- Job: hold one end of a slide rail above a side beam, in a welding machine that turns right over as it works.
- Datum: the beam's top face, on its centre line. The beam is a square steel tube, 25 mm wide.
- Above: the underside of the rail's steel pad, 96.5 mm up. The pad is 30 mm wide. Its outer edge is flush with the beam's outer face, and it reaches 110 mm inward.
- The rail's seat is 102.5 mm up; its farthest screw is 88.5 mm inward.
- Loads, in either direction: 300 N along the post at that screw, and 170 N along the beam at the rail's seat.
- Surroundings: damp, dusty pipe yards.
- Needed: 40 a year.

The post bridges 96.5 mm and is bent two ways. The offset load gives 300 × 88.5 = 26.6 N m, and the sideways load 170 × 102.5 = 17.4 N m at the foot.

I use 25 × 25 × 2 mm square tube in S235, as wide as the beam, so two of its walls stand over the beam's walls. Its section modulus is about 1,230 mm³, so both moments together give 36 MPa.

It is sawn square to 96.5 mm, welded to beam and pad, and painted with them. The length sets the rail's height, so both cuts matter. Welding closes both ends, so a 3 mm hole halfway up one wall lets the hot air out.

CAD program (CadQuery, mm):

```python
"""Rail post, drawn lying along Y about its middle; either end can stand on the beam."""

import cadquery as cq

WELD_VENT = 3
TUBE, TUBE_WALL, TUBE_R = 25, 2, 3
ROLLER_D = 80
SILL_Z = ROLLER_D / 2
SILL_TOP = SILL_Z + TUBE / 2
RAIL_Z = 155
PAD_T = 6
RAIL_POST_H = RAIL_Z - PAD_T - SILL_TOP


def square_tube(side, length):
    bore_side = side - 2 * TUBE_WALL
    bore = cq.Workplane("XY").box(bore_side, length, bore_side).edges("|Y").fillet(TUBE_R - TUBE_WALL)
    return cq.Workplane("XY").box(side, length, side).edges("|Y").fillet(TUBE_R).cut(bore)


length = RAIL_POST_H

result = (
    square_tube(TUBE, length)
    .faces(">Z")
    .workplane(origin=(0, 0, TUBE / 2))
    .hole(WELD_VENT, depth=2 * TUBE_WALL)  # vents the closed tube while it is welded
)
```
